This part closes the top of a room-service robot and holds its touch screen. Measure from the floor and from the robot's upright axis, front positive.

The screen's glass is 203 x 137 x 3 mm with R5.5 corners. It lies level, its face at 980 and its middle at y 78. Its body, 181 x 115, reaches 12 mm below the glass, and a plug comes up to it from below.

The cover stands on a ledge 11 mm wide, whose plane is 956 up at the axis and rises 4 degrees to the front. Round the ledge runs an upstand of radius 210.6, centred at y 1.3, with a straight back 294 wide at y -210.

Four posts with M4 threads end at 966, at x ±126 and y 20 and 100. Push-in caps for 11 mm wells are available. Guests tap the screen, lean on the cover with 40 N, and leave wet glasses on it. We build 1,500 a year.

Ledge and screen aren't parallel, so the cover has to make up the 4 degrees. I let sloping hips rise from a foot in the ledge's plane to a level top, 232 mm wide. The slopes also serve as draft, and the cover is moulded in ABS with 3 mm walls.

The glass lies on 1 mm of tape in a seat 204 x 138 and 4 mm deep, flush with the top. Round the screen's body a tub of 186 x 120 goes down to 959, so a few drops that pass the glass stay on its floor. An opening of 60 x 40 there passes the plug, and would let more through. Were the glass laid in loose, nothing would hold it, and a spilt drink would run through the 0.5 mm gap round it and on to the electronics. So it is stuck to its seat, which is 9 mm wide, with a closed ring of waterproof double-sided foam tape, 6 mm wide and 1 mm thick. In a seat only as deep as the glass it would stand 1 mm proud of 980. A broken screen is changed together with its cover.

The four screws sit in 11 mm wells beside the screen. Their floors, at 969 with 3 mm of wall, land on the posts at 966, and caps close them. The foot ends in a land 6 mm wide, which rests on the ledge and stays about 0.4 mm inside the round of the upstand, and 1.4 mm inside its straight back.

CAD program (CadQuery, mm):

```python
"""Top cover."""

import math
import cadquery as cq

WALL = 3
DRAFT = 1
GAP = 0.5
CORNER_R = WALL / 2
TOP_R, TOP_Z, TOP_TILT = 213, 953, 4  # the rim, whose ledge lies 3 above this plane, rises toward the front
PANEL_W = 297
RIM_Y = 1.3
RIM_BACK = -213
CROWN_Z, CROWN_W, CROWN_BACK, CROWN_FRONT, CROWN_R = 980, 232, -5, 160, 14
SCREEN_W, SCREEN_H, SCREEN_Y, SCREEN_LEDGE, SCREEN_TUB = 204, 138, 78, 9, 21  # 8 inch
SCREEN_TAPE = 1  # thickness of the closed ring of tape that holds and seals the glass
CROWN_POSTS = [(x, y) for x in (-126, 126) for y in (20, 100)]
CROWN_WELL_Z = 969
WELL_D = 11
M4_HOLE = 4.5


def tan(degrees):
    return math.tan(math.radians(degrees))


def polar(r, degrees):
    """x and y at an angle from the front, toward +x."""
    return r * math.sin(math.radians(degrees)), r * math.cos(math.radians(degrees))


RIM_PLACE = cq.Location((0, 0, TOP_Z), (1, 0, 0), TOP_TILT)


def rounded(w, h, r):
    return cq.Sketch().rect(w, h).vertices().fillet(r)


def mouth(w, h, z):
    """Selects the edges at height z that lie within a rectangle about the screen."""
    x, y = w / 2 + 1, h / 2 + 1
    return cq.selectors.BoxSelector((-x, SCREEN_Y - y, z - 0.1), (x, SCREEN_Y + y, z + 0.1), boundingbox=True)


def crown_foot(inset, z):
    """The edge of the top cover in the plane of the rim, in as many lengths as its flat top has."""
    r, x, back = TOP_R + GAP - inset, PANEL_W / 2 + 1.5 - inset, RIM_BACK + inset
    hump = 180 - math.degrees(math.asin(x / r))
    spot = lambda a: cq.Vector(*polar(r, a), z) + cq.Vector(0, RIM_Y, 0)
    turns = [hump, 52, 30, -30, -52, -hump]
    corners = [spot(-hump), cq.Vector(1 - x, back + 1, z), cq.Vector(x - 1, back + 1, z), spot(hump)]
    lines = [cq.Edge.makeLine(a, b) for a, b in zip(corners, corners[1:])]
    arcs = [cq.Edge.makeThreePointArc(spot(a), spot((a + b) / 2), spot(b)) for a, b in zip(turns, turns[1:])]
    return cq.Wire.assembleEdges(lines + arcs).moved(RIM_PLACE)


def crown_flat(z):
    x, r, k = CROWN_W / 2, CROWN_R, CROWN_R * (1 - math.sqrt(0.5))
    bend = lambda sx, y, sy: [
        cq.Vector(sx * x, y - sy * r, z),
        cq.Vector(sx * (x - k), y - sy * k, z),
        cq.Vector(sx * (x - r), y, z),
    ]
    bends = [
        bend(-1, CROWN_BACK, -1),
        bend(1, CROWN_BACK, -1)[::-1],
        bend(1, CROWN_FRONT, 1),
        bend(-1, CROWN_FRONT, 1)[::-1],
    ]
    edges = []
    for a, b in zip(bends, bends[1:] + bends[:1]):
        edges += [cq.Edge.makeThreePointArc(*a), cq.Edge.makeLine(a[-1], b[0])]
    return cq.Wire.assembleEdges(edges)


def crown_form(inset=0):
    """The top cover as a solid: hips from the rim up to a flat that holds the tub of the screen."""
    hollow = inset >= WALL  # the form that hollows a shell has round edges; those of its skin stay crisp
    edge = WALL + 0.4
    feet = [crown_foot(edge + 2 * inset - 0.4, -10), crown_foot(edge + 2 * inset, 2 * WALL - inset + 0.1)]
    form = cq.Workplane(obj=cq.Solid.makeLoft([*feet, crown_flat(CROWN_Z - inset)], True))

    # seat of the glass
    w, h = SCREEN_W + 2 * inset, SCREEN_H + 2 * inset
    seat = (
        cq.Workplane(cq.Plane((0, SCREEN_Y, CROWN_Z + 1), (1, 0, 0), (0, 0, -1)))
        .placeSketch(rounded(w, h, 6 + inset))
        .extrude(WALL + SCREEN_TAPE + 1 + inset, taper=DRAFT)
    )
    form = form.cut(seat)
    if hollow:
        form = form.edges(mouth(w, h, CROWN_Z - inset)).fillet(CORNER_R)

    # tub
    w, h = SCREEN_W - 2 * (SCREEN_LEDGE - inset), SCREEN_H - 2 * (SCREEN_LEDGE - inset)
    tub = (
        cq.Workplane(cq.Plane((0, SCREEN_Y, CROWN_Z), (1, 0, 0), (0, 0, -1)))
        .placeSketch(rounded(w, h, 4 + inset))
        .extrude(SCREEN_TUB + inset, taper=DRAFT)
    )
    form = form.cut(tub)
    if hollow:
        form = form.edges(mouth(w, h, CROWN_Z - WALL - SCREEN_TAPE - inset)).fillet(CORNER_R)
    form = form.faces("|Z").faces("<Z").edges().fillet(CORNER_R + inset)

    # screw wells
    floor, r = CROWN_WELL_Z - inset, WELL_D / 2 + 0.7 * inset
    for x, y in CROWN_POSTS:
        form = form.cut(cq.Workplane(obj=cq.Solid.makeCone(r, r + 20 * tan(DRAFT), 20, cq.Vector(x, y, floor))))
    if hollow:
        at_well = lambda c: any(math.hypot(c.x - x, c.y - y) < r + 1.4 for x, y in CROWN_POSTS)
        form = (
            form.edges()
            .filter(lambda e: at_well(e.Center()) and e.BoundingBox().zmin > floor + 1)
            .fillet(CORNER_R)
        )
    return form


# the land that lies on the rim
land = (
    cq.Workplane(cq.Plane(RIM_PLACE))
    .workplane(offset=-20)
    .rect(520, 520)
    .extrude(20 + WALL)
    .cut(cq.Workplane(origin=(-110, -10, 900)).box(220, 175, CROWN_Z - 900, centered=False))
)

cover = crown_form().cut(crown_form(WALL)).cut(land)
cover = (
    cover.copyWorkplane(cq.Workplane(origin=(0, SCREEN_Y, CROWN_Z - SCREEN_TUB)))
    .placeSketch(rounded(60, 40, 6))
    .cutBlind(-WALL)
)
cover = (
    cover.copyWorkplane(cq.Workplane(origin=(0, 0, CROWN_WELL_Z)))
    .pushPoints(CROWN_POSTS)
    .hole(M4_HOLE, 8)
)

result = cover
```
